Lower half of a pool cleaner's dry motor room. Datum: x from the centre line, y from midway between the axles, z from the pool floor.

- Upper housing: flat seam at z = 42. Opening |x| < 92.2 for y 39.8 to 73, |x| < 81 on to y = 163.7; sealing land 4.8 mm wide.
- Seal: 2.5 mm rubber cord.
- Housing's screw pilots: 3.2 mm at y = 31.5, x = 0, ±46, ±84; 3.2 mm in 7.4 mm bosses reaching z = 35.7 at (±90.8, 88) and (±90.8, 160); 2.3 mm at (±27, 156), in bosses inside the room ending at z = 60.
- Pump motor: 57 mm across, upright at (0, 84), down to z = 11.
- Traction motor: 36 mm across, axis along x at y = 131.5, z = 30, from x = -23 to 37.
- Gearbox: two plates, at x = 37 to 39.5 and 73 to 75.5, over y = 79 to 158 and down to z = 12; between them a gear down to z = 17 at x = 42 to 48, and from x = 49 on nothing below z = 25. On the outer plate, 5.5 mm screw heads at (y, z) = (87, 33) and (151, 33) reach x = 77.9.
- Pressure: 39 kPa outside.
- Keep 4 mm above the pool floor.
- 50,000 a year.

The base is a tub moulded in ASA, 3 mm thick, with its underside at z = 5. The floor's inner face at z = 8 leaves 3 mm under the pump motor.

Water presses on about 0.021 m² with some 800 N. Ribs stand 12 mm above the floor on both sides of the pump motor and run from front to rear. The pair next to the pump motor is hollowed to leave 2 mm round the traction motor.

The cord lies in a groove 3.3 mm wide and 1.9 mm deep, which squeezes it by 24 %. A low spigot inside the groove enters the housing.

Nine screws stand outside the cord. Four of them sit in cups that fit over the housing's bosses and locate the base. The two rear screws are inside the cord, so the base rises to them in two towers, each with a seat for its own O-ring. Their heads lie up in wells on the wet side.

The model, in CadQuery:

```python
"""Housing base."""

from math import acos, radians, sin, tan
import cadquery as cq

WALL = 2.8
DRAFT = 0.6
SIDES = (-1, 1)                             # left, right
LARGE_CLEAR = 4.4
SMALL_CLEAR = 3.3
SEAM_Z, FLANGE, HOUSING_X = 42, 3, 95
HOUSING_FRONT = 37
HOUSING_REAR = 166.5
BULKHEAD_X, BULKHEAD_Y, ROOM_CORNER = 81, 73, 6         # the dry room narrows behind y = 73
GROOVE_WIDTH = 3.3
GROOVE_DEPTH = 1.9
LAND = 4.8
BASE_Z, BASE_WALL, BASE_REAR_R, EAR = 5, 3, 34, 3.5
MOTOR_RIB_X, MOTOR_RIB_GAP = 32, 2          # floor ribs beside the pump motor, hollowed round the traction motor
FRONT_SCREW_Y = 31.5
FRONT_FLANGE_Y = 26.5
FRONT_SCREWS = [(x, FRONT_SCREW_Y) for x in (-84, -46, 0, 46, 84)]
FRONT_GUSSETS = (-65, -23, 23, 65)
END_SCREWS = [(side * 90.8, y) for side in SIDES for y in (88, 160)]
REAR_SCREWS = [(side * 27, 156) for side in SIDES]      # inside the gasket, each with an O-ring of its own
REAR_BOSS_Z = 60
REAR_WELL_D = 6.2
REAR_RING_SEAT = (8.4, 1.5)
END_BOSS_D = 7.4
END_BOSS = 6.5
END_CUP_FLOOR = 2.5
MOTOR_AT = (131.5, 30)
CARRIER_X = 37
MOTOR_D = 36
SLOPE = tan(radians(DRAFT))


def outline(workplane, points):
    """A closed wire through corners (u, v) or (u, v, radius)."""
    ends = []
    for before, here, after in zip(points[-1:] + points[:-1], points, points[1:] + points[:1]):
        corner = cq.Vector(*here[:2])
        if len(here) < 3:
            ends.append([corner])
            continue
        a, b = ((cq.Vector(*p[:2]) - corner).normalized() for p in (before, after))
        half = acos(a.dot(b)) / 2
        leg = here[2] / tan(half)
        ends.append([corner + a * leg, corner + (a + b).normalized() * (here[2] / sin(half) - here[2]), corner + b * leg])
    last = ends[0][0]
    path = workplane.moveTo(last.x, last.y)
    for here in ends:
        if (here[0] - last).Length > 1e-6:
            path = path.lineTo(here[0].x, here[0].y)
        if len(here) == 3:
            path = path.threePointArc(here[1], here[2])
        last = here[-1]
    return path.close()


def level(z):
    return cq.Workplane("XY", origin=(0, 0, z))


def drafted(plan, grow, z, depth, draft):
    """A prism on a plan at height z that narrows away from it; a negative depth goes down."""
    root = outline(level(z), plan(grow)).val()
    tip = outline(level(z + depth), plan(grow - abs(depth) * tan(radians(draft)))).val()
    return cq.Workplane(obj=cq.Solid.makeLoft([root, tip], True))


def peg(at, way, d, length, draft=DRAFT):
    """A boss or a cored hole that narrows along its way."""
    at, way = cq.Vector(*at), cq.Vector(*way)
    if draft:
        return cq.Solid.makeCone(d / 2, d / 2 - length * tan(radians(draft)), length, at, way)
    return cq.Solid.makeCylinder(d / 2, length, at, way)


def rib(start, end, way, height, thick, trim=(0, 0)):
    """A drafted rib on the root line from start to end; trim shortens its tip at either end."""
    run, up = cq.Vector(*end) - cq.Vector(*start), cq.Vector(*way).normalized()
    side, lean = run.normalized().cross(up), height * SLOPE
    plane = cq.Plane(cq.Vector(*start) - side * (thick / 2), run.normalized(), side)
    wedge = cq.Solid.makeWedge(run.Length, height, thick, max(trim[0], lean), lean, run.Length - max(trim[1], lean), thick - lean)
    return wedge.moved(cq.Location(plane))


def room_plan(grow):
    """The dry room at the seam, grown all round; the gasket follows it."""
    front, rear, wide = HOUSING_FRONT + WALL - grow, HOUSING_REAR - WALL + grow, HOUSING_X - WALL + grow
    step = (HOUSING_X - WALL - BULKHEAD_X) / 2
    half = [(wide, front, ROOM_CORNER + grow), (wide, BULKHEAD_Y + grow, step + grow), (BULKHEAD_X + grow, BULKHEAD_Y + grow, step - grow), (BULKHEAD_X + grow, rear, ROOM_CORNER + grow)]
    return half + [(-x, y, r) for x, y, r in half[::-1]]


def flange_plan(grow):
    wide = HOUSING_X - WALL + LAND + grow
    half = [(wide, FRONT_FLANGE_Y - grow, 8 + grow), (wide, HOUSING_REAR - WALL + LAND + grow, 3 + grow)]
    return half + [(-x, y, r) for x, y, r in half[::-1]]


def base_body(grow):
    """The base's tub so far outside the dry room, rounded under at front and rear."""
    inset, top = 0.8 - grow, SEAM_Z + FLANGE
    front, rear = HOUSING_FRONT + WALL - grow, HOUSING_REAR - WALL + grow
    side = [(front - 2, top), (front - 1, BASE_Z + inset, 12 - inset), (rear + 0.5, BASE_Z + inset, BASE_REAR_R - inset), (rear + 1, top)]
    tub = drafted(room_plan, grow, top, -top, 1)
    return tub.intersect(outline(cq.Workplane("YZ"), side).extrude(110, both=True))


def base_holes():
    down = (0, 0, -1)
    holes = [peg((x, y, SEAM_Z), down, LARGE_CLEAR + 0.2, EAR) for x, y in FRONT_SCREWS]
    for x, y in REAR_SCREWS:
        holes += [peg((x, y, REAR_BOSS_Z), down, *REAR_RING_SEAT, 0), peg((x, y, REAR_BOSS_Z), down, SMALL_CLEAR + 0.1, EAR)]
    for x, y in END_SCREWS:
        holes += [peg((x, y, SEAM_Z), down, END_BOSS_D + 0.5, END_BOSS), peg((x, y, SEAM_Z), down, LARGE_CLEAR + 0.3, END_BOSS + END_CUP_FLOOR)]
    return holes


def base_wells():
    """The rear screws lie at the top of these, on the wet side."""
    return [peg((x, y, REAR_BOSS_Z - EAR), (0, 0, -1), REAR_WELL_D, REAR_BOSS_Z - EAR, -DRAFT) for x, y in REAR_SCREWS]


def make_housing_base():
    """Lower half of the dry room: a tub with the gasket's groove and a spigot inside it."""
    up, down = (0, 0, 1), (0, 0, -1)
    middle = LAND - FLANGE
    base = (
        base_body(0.8)
        .intersect(cq.Workplane("XY").box(400, 400, SEAM_Z, centered=(True, True, False)))
        .union(drafted(flange_plan, 0, SEAM_Z, -EAR, 1))
        .union(drafted(room_plan, -0.3, SEAM_Z, FLANGE, 4))
    )
    for x in FRONT_GUSSETS:
        base = base.union(rib((x, FRONT_FLANGE_Y + 1, SEAM_Z - EAR), (x, HOUSING_FRONT + 3.5, SEAM_Z - EAR), down, 14, 1.8, (12, 0)))
    for side in SIDES:
        for y in (100, 124, 145):
            base = base.union(rib((side * (BULKHEAD_X - 0.8), y, SEAM_Z - EAR), (side * HOUSING_X, y, SEAM_Z - EAR), down, 14, 1.8, (0, 13.5)))

    room = base_body(0.8 - BASE_WALL)
    # ribs keep the water from pressing the floor against the motors
    hollow = peg((-CARRIER_X, *MOTOR_AT), (1, 0, 0), MOTOR_D + 2 * MOTOR_RIB_GAP, 2 * CARRIER_X, 0)
    for side in SIDES:
        x = side * MOTOR_RIB_X
        motor_rib = cq.Workplane(obj=rib((x, HOUSING_FRONT, BASE_Z), (x, HOUSING_REAR, BASE_Z), up, BASE_WALL + 12, 2))
        room = room.cut(rib((side * 58, HOUSING_FRONT, BASE_Z), (side * 58, 152, BASE_Z), up, BASE_WALL + 12, 2))
        room = room.cut(motor_rib.cut(hollow))
    for y, height in ((53, 11), (113.5, 4)):
        room = room.cut(rib((-HOUSING_X, y, BASE_Z), (HOUSING_X, y, BASE_Z), up, BASE_WALL + height, 2))
    base = base.cut(room)

    # towers for the rear screws, each webbed to the wall
    inside = base_body(-0.2).union(outline(level(SEAM_Z), room_plan(-0.2)).extrude(REAR_BOSS_Z))
    for x, y in REAR_SCREWS:
        tower = cq.Workplane(obj=peg((x, y, REAR_BOSS_Z), down, REAR_WELL_D + 4.8, REAR_BOSS_Z, -DRAFT))
        tower = tower.union(rib((x, y, BASE_Z), (x, HOUSING_REAR - WALL - 0.6, BASE_Z), up, SEAM_Z - BASE_Z - 0.5, 7.4))
        base = base.union(tower.intersect(inside))

    groove = outline(level(SEAM_Z), room_plan(middle + GROOVE_WIDTH / 2)).extrude(-GROOVE_DEPTH)
    groove = groove.cut(outline(level(SEAM_Z), room_plan(middle - GROOVE_WIDTH / 2)).extrude(-GROOVE_DEPTH))
    base = base.cut(groove)

    for x, y in END_SCREWS:
        base = base.union(peg((x, y, SEAM_Z - EAR), down, END_BOSS_D + 4.4, END_BOSS + END_CUP_FLOOR - EAR))
    for hole in base_holes() + base_wells():
        base = base.cut(hole)
    return base


result = make_housing_base()
```
